Three servomotors stand in a column behind a robot arm and drive gears that run in oil inside it. Your plate carries the motors and closes the gear room.

Measure from the middle motor's axis. The other two axes lie 168 mm above and below. Each motor has a 160 mm square flange 14 mm thick, a 130 mm pilot 4 mm long, and four M10 × 30 screws on a 165 mm circle. It weighs 21 kg and gives 55 N m at peak.

The arm's rear rim measures 252 × 534 mm outside. Its eight M8 threads lie 106 mm to either side, at heights of ±110 and ±220 mm. The joint is sealed with liquid gasket, so both faces must be flat. The gears need the motor axes held accurately. We build 300 robots a year, with one plate each.

Flat faces and three accurate bores decide this part. I mill it from ground aluminium tooling plate, whose faces are already flat enough for the gasket. A casting would need both faces machined anyway.

The M10 screws reach 30 − 14 = 16 mm beyond the motor's flange. A 20 mm plate takes all of that as thread, 1.6 diameters, which suits aluminium.

The three 130 mm pilot bores go right through, so they are cut in one setting and keep their 168 mm spacing. Bridges of 38 mm remain between them. The outline of 252 × 532 mm, with 26 mm corners, follows the arm's rim.

The eight M8 screws lie outside the motor flanges, so the plate stays on the arm when a motor is changed. Their heads sit in counterbores 9 mm deep, which leaves 11 mm of plate under each.

Two dowels of 8 × 20 mm place the plate on the arm. The M8 screws pass through 9 mm holes, so alone they would let it shift 0.5 mm any way and take all three motor axes with it. The pins stand 106 mm to one side at a height of +165 mm and 106 mm to the other at −165 mm. They are a slip fit in 8.03 mm holes, which are cut in one setting with the pilot bores. The lower hole is drawn out 1 mm toward the upper one, so a small error in the pins' spacing can't jam the plate. The play at the pins moves the motor axes by less than 0.03 mm.

I ask the arm's designer for the two matching holes in the rim, 8 H7 and 11 mm deep, reamed in one setting with the gears' bearing seats. The pins are pressed in there.

The part in CadQuery (millimetres):

```python
"""Motor plate."""

import math
import cadquery as cq

LEAD = 1
CLEAR = {3: 3.4, 4: 4.5, 5: 5.5, 6: 6.6, 8: 9, 10: 11, 12: 13.5, 16: 17.5, 20: 22}
HEAD = {3: 5.5, 4: 7, 5: 8.5, 6: 10, 8: 13, 10: 16, 12: 18, 16: 24, 20: 30}


def polar(r, angle):
    return r * math.cos(math.radians(angle)), r * math.sin(math.radians(angle))


def circle_of(r, count, start=0.5):
    """Evenly spaced points; start is in pitches."""
    return [polar(r, (k + start) * 360 / count) for k in range(count)]


MOTOR_PILOT, MOTOR_CIRCLE, MOTOR_SCREW = 130, 165, 10
MODULE, WRIST_TEETH = 3, (48, 64)
STACK = MODULE * sum(WRIST_TEETH) / 2
PLATE_T = 20
PLATE_SCREW, HEAD_DEPTH = 8, 9
PLATE_SCREWS = [(x, y) for x in (-106, 106) for y in (-220, -110, 110, 220)]
PLATE_SIZE = (252, 532, 26)
PLATE_SEATS = [(0, y) for y in (STACK, 0, -STACK)]
MOTOR_SCREWS = [(x + dx, y + dy) for x, y in PLATE_SEATS for dx, dy in circle_of(MOTOR_CIRCLE / 2, 4)]
# Two 8 mm pins in the arm's rim place the plate; they are a slip fit here
PIN_HOLE_D = 8.03

width, height, corner = PLATE_SIZE
plate = (
    cq.Workplane("XY")
    .box(width, height, PLATE_T, centered=(True, True, False))
    .edges("|Z")
    .fillet(corner)
)

# Motor seats, with a lead-in on the motors' side
plate = (
    plate.faces(">Z")
    .workplane(origin=(0, 0, 0))
    .pushPoints(PLATE_SEATS)
    .hole(MOTOR_PILOT)
    .faces("<Z")
    .edges(cq.selectors.RadiusNthSelector(-1))
    .chamfer(LEAD)
)

# Sunk screws that hold the plate
plate = (
    plate.faces("<Z")
    .workplane(origin=(0, 0, 0))
    .pushPoints(PLATE_SCREWS)
    .cboreHole(CLEAR[PLATE_SCREW], HEAD[PLATE_SCREW] + 2, HEAD_DEPTH)
)

# Tapped holes for the motors, at thread diameter
plate = (
    plate.faces(">Z")
    .workplane(origin=(0, 0, 0))
    .pushPoints(MOTOR_SCREWS)
    .hole(MOTOR_SCREW)
)

# One round dowel hole, and one drawn out 1 mm along the radius from the
# part's middle: its pin only keeps the part from turning
plate = (
    plate.faces(">Z")
    .workplane(origin=(0, 0, 0))
    .pushPoints([(106, 165)])
    .hole(PIN_HOLE_D)
    .faces(">Z")
    .workplane(origin=(0, 0, 0))
    .pushPoints([(-106, -165)])
    .slot2D(PIN_HOLE_D + 1, PIN_HOLE_D, math.degrees(math.atan2(165, 106)))
    .cutThruAll()
)

result = plate
```
